Between a roller's journal and its crank arm sits this part, which passes on 28 N·m and spaces the arm clear of the machine. From the outer face of the roller's bearing (inner ring 25 mm bore, about 32 mm outside) the journal, 24.97 mm in diameter, runs 21 mm outward with an 8 × 7 × 18 mm key standing 3 mm proud; the surrounding holes are 42 mm across up to 20 mm out and 44 mm beyond that, and a cover reaches 35.5 mm out in the arm's path. Two M6 screws, 7 mm either side of the axis, run from the arm into the journal's end and clamp everything against the inner ring. The arm is mild steel; 150 sets a year.

The key carries 28 N·m at 12.5 mm, or 2.2 kN. On 10 mm of straight key, 3 mm high, that is 75 MPa, which S355 takes easily and which welds well to a mild steel arm.

The hub is turned to 40 mm diameter, leaving 1 mm all round in the tighter hole. It is 44 mm long, so the arm passes 8.5 mm outside the cover. The 25 mm bore runs right through: beyond the journal it gives the two clamping screws a free passage.

A 4 mm chamfer brings the nose down to 32 mm, so it presses on the bearing's inner ring and stays off the outer one. The keyway, 8.05 mm wide and 15.8 mm from the axis to its floor, is broached from end to end, the simplest cut, and lets the hub slide on over the key.

The part in CadQuery (millimetres):

```python
"""Crank hub."""

import cadquery as cq

BEARING = (25, 47, 12)  # 6005
HUB_D = 40
HUB_L = 44
KEYWAY = 15.8
KEYWAY_W = 8.05
HUB_NOSE = 4  # bears on the bearing's inner ring

hub = (
    cq.Workplane("XY")
    .circle(HUB_D / 2)
    .extrude(HUB_L)
    .faces("<Z")
    .edges()
    .chamfer(HUB_NOSE)
)
bore = cq.Workplane("XY").circle(BEARING[0] / 2).extrude(HUB_L)
keyway = cq.Workplane("XY").box(KEYWAY, KEYWAY_W, HUB_L, centered=(False, True, False))

result = hub.cut(bore).cut(keyway)
```
